Under the spine of an electric port carrier hangs a cabinet with an open tunnel along its middle, where the motors stand. Design the tunnel's top cover. The two side walls are 12 mm plate with inner faces 1060 mm apart, and they rise past the cover. The cabinet is 3830 mm long over its end walls, which the cover rests on, as it does on two motor plates 1660 mm from the middle. Fourteen cables and hoses, up to 20 mm thick, rise through it into the spine, between 130 and 570 mm either side of the middle and within 50 mm of the centreline. The tunnel is open to outside air and needs no seal. 40 a year.

The cover only has to close the top and tie the walls, end plates and motor plates together, so it is one flat S235 sheet, 4 mm thick, laser-cut to 3830 × 1058 mm. It lies between the side walls and is welded to them along its edges. A sheet as wide as the 1060 mm between them would have no play for lowering it in between welded walls, so this one is 2 mm narrower; the welds close the 1 mm on each side.

For the cables there are two long slots instead of fourteen holes. Each is 560 × 150 mm, centred 340 mm from the middle, so it runs from 60 to 620 mm and takes in every cable with room to move it. The tunnel is open anyway, so nothing is lost by leaving the slots unsealed. A bridge of 120 mm stays between them and keeps the sheet in one piece across the middle. The slots' ends are full rounds, which leaves no sharp inner corner.

CAD program (CadQuery, mm):

```python
"""Tunnel roof."""

import cadquery as cq

SPINE_Y = 520
CAB_X = 1915
ROOF_T = 4
TUNNEL_Y = SPINE_Y + 10  # half the gap between the side walls; the cabinet hangs by lugs on them, which pass the spine's sides with 10 to spare for the scatter of both weldments
ROOF_PLAY = 1  # on each side, for lowering the sheet in between the welded walls; the welds close it
ROOF_WAY_X, ROOF_WAY_SIZE = 340, (560, 150)
EDGE_BREAK = 0.3  # every cut, sawn or machined edge is broken so by hand, before coating; it is drawn on the outlines and windows of the outer plates


def deburred(blank, edge_break):
    """A flat plate, with the cut edges of its outline and windows broken on both faces; with no break, the plate as cut."""
    if not edge_break:
        return blank
    return blank.faces("|Z").edges().chamfer(edge_break)


edge_break = EDGE_BREAK

sheet = (
    cq.Workplane("XY")
    .rect(2 * CAB_X, 2 * (TUNNEL_Y - ROOF_PLAY))
    .pushPoints([(s * ROOF_WAY_X, 0) for s in (-1, 1)])
    .slot2D(*ROOF_WAY_SIZE)
    .extrude(ROOF_T)
)

result = deburred(sheet, edge_break)
```
